- Clamps a waist belt's cloth to a plastic bar on the frame of a walking exoskeleton, from the wearer's side.
- Bar: 58 x 16 mm, hollow and open toward the cloth. Its rim, 2.4 mm wide, is flush with three cored bosses, 6.2 mm across, for 2.9 mm tapping screws in line, 19 mm apart. Datum: the middle boss.
- Cloth: two woven nylon layers, 1 mm each, with 7 mm holes at the bosses.
- Belt foam on the wearer's side is 6 mm thick. It can be cut away locally, and at least 4 mm of padding must cover whatever sits there.
- Load: up to 350 N in the plane of the cloth, reversing at each stride.
- Nothing hard may be felt through the padding.
- Quantity: 60,000 a year.

Friction alone would let the cloth creep under a reversing pull, so the plate also carries it on the edges of its holes. Three collars, 6.8 mm across, fill the 7 mm holes. They bear with 350 / (3 x 6.8 x 1.7) = 10 MPa.

The collars are 1.7 mm high against 2 mm of cloth. The screws squeeze the cloth by 0.3 mm, then the collars seat on the bar, so the grip does not depend on the screwdriver.

The plate is 51 x 13 mm with round ends, so it covers 3 mm of cloth round each hole. It pinches the cloth only where it overlaps the hollow bar's rim: (13 - 11.2) / 2 = 0.9 mm along each long side, and nothing at the ends. That grip is not counted on: the 10 MPa above puts the whole pull on the holes' edges. The plate is 2 mm thick, so 4 mm of the foam's depth stays free for padding. The screw heads are countersunk for the same reason. Collars, sinks and plate come out of one simple mould in PA6-GF30, parted at the cloth face.

The part in CadQuery (millimetres):

```python
"""Clamp plate. Its collars fill the holes in the cloth, and seat on the bar's bosses when the cloth is squeezed: 10 MPa on the holes' edges at 350 N.
The origin lies on the middle boss's axis, in the plate's cloth face; z points to the bar, whose face is at z = 1.7."""

import math
import cadquery as cq

def tan(degrees):
    return math.tan(math.radians(degrees))


DRAFT = 1
CLEAR = {1.6: 1.8, 2: 2.2, 2.5: 2.7, 3: 3.4, 4: 4.5}
CLOTH_T = 1
BELT_HOLE = 7
CLAMP_SCREWS = (-19, 0, 19)
CLAMP_PLATE = (51, 13, 2)
COLLAR_H = 2 * CLOTH_T - 0.3
CLAMP_SINK = 5.7

DOWN = (0, 0, -1)

length, width, thick = CLAMP_PLATE
screws = [(x, 0) for x in CLAMP_SCREWS]

plate = (
    cq.Workplane(cq.Plane(origin=(0, 0, 0), xDir=(1, 0, 0), normal=DOWN))
    .slot2D(length, width)
    .extrude(thick, taper=3)
)
collars = (
    cq.Workplane("XY")
    .pushPoints(screws)
    .circle((BELT_HOLE - 0.2) / 2 + COLLAR_H * tan(DRAFT))
    .extrude(COLLAR_H, taper=DRAFT)
)

result = (
    plate.union(collars)
    .faces("<Z")
    .workplane(origin=(0, 0, -thick))
    .pushPoints(screws)
    .cskHole(CLEAR[3], CLAMP_SINK, 90)
)
```
